Job: one of the two side plates of a press column; 4,000 a year. They stand 35 mm apart on a steel deck and are welded to it.

Datum: deck level, on the vertical line through both pivots.
- Pivots at heights 160 and 247, each in a bush 12 mm outside and 5 mm long.
- A 10 mm cross bar is welded between the plates, 13 mm in front of the line at height 188.8.
- A small switch is held by two M3 screws, 8.9 mm behind the line at height 174.4 and 31.1 mm behind at 184.6. It needs a millimetre of adjustment.

Worst load per plate: the upper pin pushes 2.65 kN back and 1.55 kN up; the lower pin pulls 2.65 kN forward and 0.3 kN down.

Springs stand behind: stay within 40 mm of the line there.

The two pins make a couple of 2.65 kN × 87 mm = 230 Nm, which the plate carries down to the deck. I cut it from 5 mm S355, the length of the bushes, so they sit flush.

A strip 40 mm wide all the way down would see about 175 MPa at the deck. Widening it to the rear, to 38 mm behind the pivot line, brings this to about 90 MPa and still clears the springs. The heel also gives the rear switch screw something to sit on. Above height 192 it tapers back to 40 mm, where the moment has fallen enough for a similar stress.

The plate is laser-cut. The 12 mm bush seats are cut small and reamed through both plates after welding, so that the pins line up. The switch holes are 5.5 mm, leaving 1.25 mm of adjustment around an M3 screw.

CAD program (CadQuery, mm):

```python
"""Cheek, drawn lying flat: x runs back from the pivot line, y up from the deck."""

import cadquery as cq

FLOAT_D = 5.5  # holes that leave room to set the switch
PLATE_T = 5
CHEEK_W = 40
CHEEK_H = 257
HEEL, HEEL_H, HEEL_RISE = 38, 192, 12  # the cheeks widen to the rear
LEVER_H = 247
ARM_H = 160
PIVOT_SEAT = 12
TIMER_AT = (20, 19.5)
TIMER_HOLES = ((-11.1, -5.1), (11.1, 5.1))
TIMER_SCREWS = [(TIMER_AT[0] + y, ARM_H + TIMER_AT[1] + h) for y, h in TIMER_HOLES]

half = CHEEK_W / 2
cheek = (
    cq.Workplane("XY")
    .polyline([(-half, 0), (HEEL, 0), (HEEL, HEEL_H), (half, HEEL_H + HEEL_RISE), (half, CHEEK_H), (-half, CHEEK_H)])
    .close()
    .extrude(PLATE_T)
    .edges("|Z and (not <Y)")
    .fillet(3)
    .faces(">Z")
    .workplane(origin=(0, 0, 0))
    .pushPoints([(0, LEVER_H), (0, ARM_H)])
    .hole(PIVOT_SEAT)
    .pushPoints(TIMER_SCREWS)
    .hole(FLOAT_D)
)

result = cheek
```
